- Side wall of a patrol robot's upper body, leaning inward by 14 degrees. The left and right sides match.
- Datum: the lower front corner. Points are back, up along the slope, in mm.
- Outline, set by the panels that meet it and, below, by a level ring that it stands on: 0, 0; 699, 0; 636, 356; 585, 356; 585, 497; 171, 497; 73, 385; 65, 342; 185, 342; 185, 173; 33, 173.
- At 73, 385 the roof panel curves over with an outer radius of 81.5.
- Loudspeaker at 504, 217: body 156 across, four M4 screws on a 178 circle, fitted from outside.
- Camera port at 325, 217: 72.4 across.
- Warning lamp at 536, 462: 30 across, two 3 mm screws 36 to each side.
- Rain, and people leaning. 300 a year.

Both sides need the same wall, so it pays to keep it truly flat. With no bend or flange, one laser-cut blank serves the right side and, turned over, the left. The neighbouring panels stand back to meet it, and it keeps its full outline.

It is 1.52 mm DC01, which welds and grinds well. The panels round it, and the recess walls at its front notch, stiffen it once welded. The front upper corner is rounded to 81.5 mm to follow the roof. The lower edge is trimmed by about 0.4 mm, because the leaning sheet's inner corner hangs lowest and would otherwise cut into the ring.

The openings are 158 mm for the loudspeaker, 73 for the camera port and 32 for the lamp. The speaker's screws go into pressed-in M4 nuts, in 5.4 mm holes, because 1.5 mm of sheet holds no thread.

CAD program (CadQuery, mm):

```python
"""Flank."""

import math
import cadquery as cq

SKIN = 1.52
PLATE = 3.04
GASKET = 2
CLEAR = {3: 3.4, 4: 4.5, 5: 5.5, 6: 6.6, 8: 9, 10: 11, 12: 12.5}
CLINCH = {3: (4.2, 6.3, 1.5), 4: (5.4, 7.9, 2), 5: (6.4, 8.7, 2), 6: (8.7, 11, 4)}  # self-clinching nuts: shank, body, height
DECK_Z = 693
WAIST_Z = DECK_Z + GASKET + PLATE
WAIST_HALF, FLANK_LEAN = 286, 14
CHEST_Y, CHEST_LEAN = -221, 11
RECESS_Y = -36
RECESS_FLOOR, RECESS_CEILING = (911, 866), (997, 1030)  # heights in the middle and at the flanks
BROW_Z, BROW_R, ROOF_Y, ROOF_Z = 1072, 80, -50, 1180
NAPE_Y, LEDGE_Y, LEDGE_Z, BACK_Y = 364, 415, 1043, 478
PORT_D = 73
SPEAKER_CUTOUT = 158
SPEAKER_PCD = 178
SPEAKER_Y = 283
SPEAKER_Z = 909
BEACON_LONG = 98
BEACON_LED_Z = 1146
BEACON_SCREWS = 36


def tan(degrees):
    return math.tan(math.radians(degrees))


def ring(pcd, count=4, start=45):
    """Evenly spaced points on a pitch circle."""
    return [(pcd / 2 * math.cos(a), pcd / 2 * math.sin(a)) for a in (math.radians(start + 360 * k / count) for k in range(count))]


def on(place, points):
    """The points (x, y) about a place on the flank."""
    return [(place[0] + x, place[1] + y) for x, y in points]


def pair(x):
    return [(x, 0), (-x, 0)]


def flank_x(z):
    return WAIST_HALF - (z - WAIST_Z) * tan(FLANK_LEAN)


def chest_y(z):
    return CHEST_Y + (z - WAIST_Z) * tan(CHEST_LEAN)


def on_flank(y, z):
    """The place at y and z in the flank's own plane: back, and up the slope from the waist."""
    return (y, (z - WAIST_Z) / math.cos(math.radians(FLANK_LEAN)))


FOOT_Z = WAIST_Z + SKIN * math.sin(math.radians(FLANK_LEAN)) + 0.02  # cut short so that the inner edge stands on the waist ring
FOOT_BACK_Y = BACK_Y + (LEDGE_Y - BACK_Y) * (FOOT_Z - WAIST_Z) / (LEDGE_Z - WAIST_Z)
RIDGE = [(chest_y(BROW_Z), BROW_Z), (ROOF_Y, ROOF_Z), (NAPE_Y, ROOF_Z), (NAPE_Y, LEDGE_Z),
         (LEDGE_Y, LEDGE_Z), (FOOT_BACK_Y, FOOT_Z)]  # the flank's upper and rear edge
FLANK = [(chest_y(FOOT_Z), FOOT_Z), *RIDGE[::-1],
         (chest_y(RECESS_CEILING[1]), RECESS_CEILING[1]), (RECESS_Y, RECESS_CEILING[1]),
         (RECESS_Y, RECESS_FLOOR[1]), (chest_y(RECESS_FLOOR[1]), RECESS_FLOOR[1])]

PORT = on_flank(104, SPEAKER_Z)
SPEAKER = on_flank(SPEAKER_Y, SPEAKER_Z)
BEACON_Y = NAPE_Y - BEACON_LONG / 2
BEACON_LED = on_flank(BEACON_Y, BEACON_LED_Z)


def make_flank():
    """One flat piece for both sides, turned over for the left. It is drawn leaning, in its place on the robot: x runs out from
    the robot's middle, y back and z up from the ground. The brief's datum, the lower front corner before the trim, is at 286, -221, 698.04."""
    outer_face = cq.Plane(origin=(WAIST_HALF, 0, WAIST_Z), xDir=(0, 1, 0), normal=(1, 0, tan(FLANK_LEAN)))
    brow = (flank_x(BROW_Z), chest_y(BROW_Z), BROW_Z)
    return (
        cq.Workplane(outer_face)
        .polyline([on_flank(y, z) for y, z in FLANK])
        .close()
        .extrude(-SKIN)
        .edges(cq.selectors.NearestToPointSelector(brow))
        .fillet(BROW_R + SKIN)
        .pushPoints([SPEAKER])
        .hole(SPEAKER_CUTOUT)
        .pushPoints(on(SPEAKER, ring(SPEAKER_PCD, start=0)))
        .hole(CLINCH[4][0])
        .pushPoints([PORT])
        .hole(PORT_D)
        .pushPoints([BEACON_LED])
        .hole(32)
        .pushPoints(on(BEACON_LED, pair(BEACON_SCREWS)))
        .hole(CLEAR[3])
    )


result = make_flank()
```
